Please design the piece that carries the encoder magnet on the rear end of a motor shaft. A chip on the board behind it reads the angle.

Measure from the rear face of the shaft's rear bearing, z = 0, with plus into the motor. The hardened steel shaft ends at z = 0.2 and has a 7.5 mm bore, 8.8 mm deep. The bearing's inner ring is 15 mm in the bore and 17.9 mm over its shoulder; your part must also back this ring, without touching the outer one. The magnet is 4 mm across and 2 mm thick, magnetised across its diameter. Its free face belongs at z = -2.8, and the board's face is at -6.5.

The shaft turns at up to 2,570 rpm. The steel must not draw the field away from the chip. Eight a year.

Brass doesn't carry the magnet's field, and C360 turns cleanly.

A plug of 7.44 mm, 6 mm long, goes 5.8 mm into the shaft. The 0.06 mm of play is for retaining compound, so nothing has to be pressed or threaded into a hardened shaft, and a 0.4 mm chamfer leads it in.

The flange is 17.9 mm across, the same as the inner ring's shoulder: it backs that ring fully and stays off the outer one. It is 2.8 mm thick. A pocket of 4.1 mm, 2 mm deep, takes the magnet flush with the rear face, which puts it at the height the chip needs. The magnet then sits 1 mm behind the shaft's end, and the shaft's bore is wider than the magnet, so the nearest steel is 2 mm away.

The part in FreeCAD (millimetres):

```python
"""Large magnet holder."""

import FreeCAD as App
import Part
from FreeCAD import Vector

LEAD = 0.4
BOND = 0.03
BALL_BEARINGS = {"6802": (15, 17.9, 24, 5)}  # bore, inner ring's shoulder, outside, width
MAGNET, MAGNET_BACK = (4, 2), 0.8  # the encoder's magnet, and its place behind the rear bearing's rear face: 28 mT at the chip

shaft, shoulder, _, _ = BALL_BEARINGS["6802"]
end, pocket = -MAGNET_BACK - MAGNET[1], MAGNET[0] + 0.1

stem = Part.makeCylinder((shaft / 2 - 2 * BOND) / 2, 6)
stem = stem.makeChamfer(LEAD, [e for e in stem.Edges if e.CenterOfMass.z > 5.9])
head = Part.makeCylinder(shoulder / 2, -end, Vector(0, 0, end))
seat = Part.makeCylinder(pocket / 2, MAGNET[1], Vector(0, 0, end))

result = head.fuse(stem).cut(seat).removeSplitter()
Part.show(result)
```
